This post joins the left wheel's bearing housing to the frame of a 23 kg show robot. Measure from the axle line and the robot's centre plane. The frame's cross member ends 128 mm out; its end is 20 mm deep and 120 mm high, lying 28 to 48 mm forward and from 17 mm below to 103 mm above the axle. A 34 mm bearing housing passes through on the axle line. An M8 bolt, 20 mm forward and 118 mm up, clamps a 34 mm spacer with a 13.9 mm spigot against the outer side; the axle block beyond begins 178 mm out. A brace takes one 4 mm rivet on the inner side, 80 mm above the axle. The wheel, 285 mm out, may push up with 450 N. One is needed a year, for indoor use and dry paving.

The post needs a flat side for the cross member and two walls to hold the housing. A sawn 70 x 30 mm tube, 184 mm long, gives both and welds easily in 6063-T6.

The wall is 3 mm. The wheel makes 450 N x 0.142 m = 64 N m. Across the 34 mm bore the section modulus is about 3,100 mm³, so the bending stress is about 21 MPa.

Both walls are bored after welding, so weld distortion does not move the axle line. The bore leaves 7 mm below it and 5 mm to the tube's rear face.

For the upper bolt, the outer wall has a 14 mm hole and the inner wall a 9 mm one. The spacer's spigot can then reach almost to the inner wall and keep the bolt from crushing the tube. A 4.1 mm hole takes the brace's rivet.

The part in CadQuery (millimetres):

```python
"""Left upright.

The origin is the middle of the tube's lower end: 143 mm out from the robot's centre plane, 13 mm forward of the axle line and 24 mm below it.
x points outward, y to the robot's back, z up. AXLE_Z and the other heights among the constants are above the floor.
"""

import cadquery as cq

AXLE_Z = 212
HOUSING_D = 34
TIE_Y = -20
TIE_Z = 330
SPIGOT_D = 14
UPRIGHT_WALL = 3
FRAME_FRONT = -48
UPRIGHT_W = 30
UPRIGHT_L = 70
UPRIGHT_BOTTOM = 188
UPRIGHT_TOP = 372
STAY_Y = 0
STAY_LOW = 318
STAY_END = 34
STAY_RIVET = 8  # from each end of the brace
RIVET_HOLE = 4.1


def box_tube(w, h, wall, length):
    return cq.Workplane("XY").rect(w, h).rect(w - 2 * wall, h - 2 * wall).extrude(length)


def drill(x, y, z, d, depth):
    """A drill along x from (x, y, z); a negative depth goes inward from the outer side."""
    return cq.Workplane("YZ", origin=(x, y, z)).circle(d / 2).extrude(depth)


UPRIGHT_Y = FRAME_FRONT + UPRIGHT_L / 2
UPRIGHT_HOLES = [(UPRIGHT_W / 2, TIE_Y - UPRIGHT_Y, TIE_Z - UPRIGHT_BOTTOM, SPIGOT_D, -(UPRIGHT_WALL + 1)),
                 (-UPRIGHT_W / 2, TIE_Y - UPRIGHT_Y, TIE_Z - UPRIGHT_BOTTOM, 9, UPRIGHT_WALL + 1),
                 (-UPRIGHT_W / 2, STAY_Y - UPRIGHT_Y, STAY_LOW - STAY_END + STAY_RIVET - UPRIGHT_BOTTOM, RIVET_HOLE, UPRIGHT_WALL + 1)]
UPRIGHT_BORE = (-UPRIGHT_Y, AXLE_Z - UPRIGHT_BOTTOM)


def make_left_upright():
    tube = box_tube(UPRIGHT_W, UPRIGHT_L, UPRIGHT_WALL, UPRIGHT_TOP - UPRIGHT_BOTTOM)
    tube = tube.cut(cq.Workplane("YZ").center(*UPRIGHT_BORE).circle(HOUSING_D / 2).extrude(UPRIGHT_W, both=True))
    for h in UPRIGHT_HOLES:
        tube = tube.cut(drill(*h))
    return tube


result = make_left_upright()
```
